Closing the rear end of a 20 mm pneumatic barrel, this cover holds 10 bar and stops the piston's rubber pad, which lands with 1.1 kN. Measured inward from the circlip (22 × 1) that retains it, the barrel's 22 mm mouth ends at 0.8 mm, a 30° ramp leads to a 21 mm seat, air enters that seat from 6.7 mm on, and the pad, 19 mm across with a 12.5 mm opening, lands at 6.4 mm. An M6 nut, 10 mm across flats, and its stud reach 2.3 mm past the pad's face and must keep more than 2 mm of further travel; an 18 × 1.5 O-ring seals the seat, and 4,000 covers are needed a year.

The cover is round throughout, so it is turned from 6061-T6 bar and anodised. A 21.85 mm flange lies between the circlip and the barrel's ramp, with 0.15 mm of end play so that the circlip can spring home.

The 20.9 mm rim carries the O-ring in a groove with an 18.6 mm root, which squeezes the 1.5 mm cord by about 20 %. The rim stops at 5.4 mm, before the air inlet. From there a 19 mm nose runs to 6.4 mm, leaving a ring-shaped room for the air and a flat face for the pad.

A 12.5 mm recess, 4.5 mm deep, takes the nut and stud. It leaves them 2.2 mm of further travel and the cover a 1.9 mm floor.

The part in CadQuery (millimetres):

```python
"""Rear cover."""

import math
import cadquery as cq

EDGE_BREAK, LEAD_IN = 0.3, 0.5  # chamfers on edges, and on mouths and ends that go together
SEAL_RAMP = 30  # degrees, where a seal has to pass
CLIP_BORE, CLIP_BORE_DEPTH = 22, 3.3  # wider than a cover's O-ring, which passes the circlip groove without touching
COVER_SEAT = 21
CLIP_EDGE = 1.5
YOKE_GAP = 2
STUD_PAST_NUT = 0.8
NUT_H = 3  # ISO 4035 M6
PAD_T = 2.5
COLLAR_L = 1
REAR_COVER_FIT = 0.1
FLANGE_FIT = 0.15  # the flange lies between the circlip and the cone that leads into the seat
COVER_END_PLAY = 0.15  # lets the circlip spring home
COVER_NOSE = 19
REAR_COVER_L = 6.4
REAR_RIM_L = 5.4
NUT_ROOM = 12.5  # the pads have the same opening
STUD_CLEAR = YOKE_GAP + 0.2  # to the nut room's floor: in a crash the yoke lands on the body first
ORING_ROOT, ORING_GROOVE, ORING_LAND = 18.6, 2, 2.4  # 20 % squeeze
CLIP_T = 1
COVER_X = CLIP_EDGE + CLIP_T  # a cover's outer face, from the body's end
NUT_ROOM_DEPTH = COLLAR_L + NUT_H + STUD_PAST_NUT - PAD_T + STUD_CLEAR
RAMP = 1 / math.tan(math.radians(SEAL_RAMP))  # a ramp's length for each mm that it rises
FLANGE_D = CLIP_BORE - FLANGE_FIT
FLANGE_L = CLIP_BORE_DEPTH + FLANGE_FIT / 2 * RAMP - COVER_END_PLAY - COVER_X


def cover_blank(length, rim_length, fit):
    """A cover's outside: the flange with its cone, the rim with its O-ring groove, and the nose that the pad lands on."""
    flange, rim, root, nose = FLANGE_D / 2, (COVER_SEAT - fit) / 2, ORING_ROOT / 2, COVER_NOSE / 2
    groove_end = ORING_LAND + ORING_GROOVE
    outline = [(0, 0), (flange, 0), (flange, FLANGE_L), (rim, FLANGE_L + (flange - rim) * RAMP),
               (rim, ORING_LAND), (root, ORING_LAND), (root, groove_end), (rim, groove_end),
               (rim, rim_length - LEAD_IN), (rim - EDGE_BREAK / 2, rim_length), (nose, rim_length),
               (nose, length - EDGE_BREAK), (nose - EDGE_BREAK, length), (0, length)]
    return cq.Workplane("XZ").polyline(outline).close().revolve(360, (0, 0, 0), (0, 1, 0))


result = (
    cover_blank(REAR_COVER_L, REAR_RIM_L, REAR_COVER_FIT)
    .faces(">Z").workplane(origin=(0, 0, REAR_COVER_L))
    .hole(NUT_ROOM, NUT_ROOM_DEPTH)
    .faces(">Z").edges(cq.selectors.RadiusNthSelector(0))
    .chamfer(EDGE_BREAK)
)
```
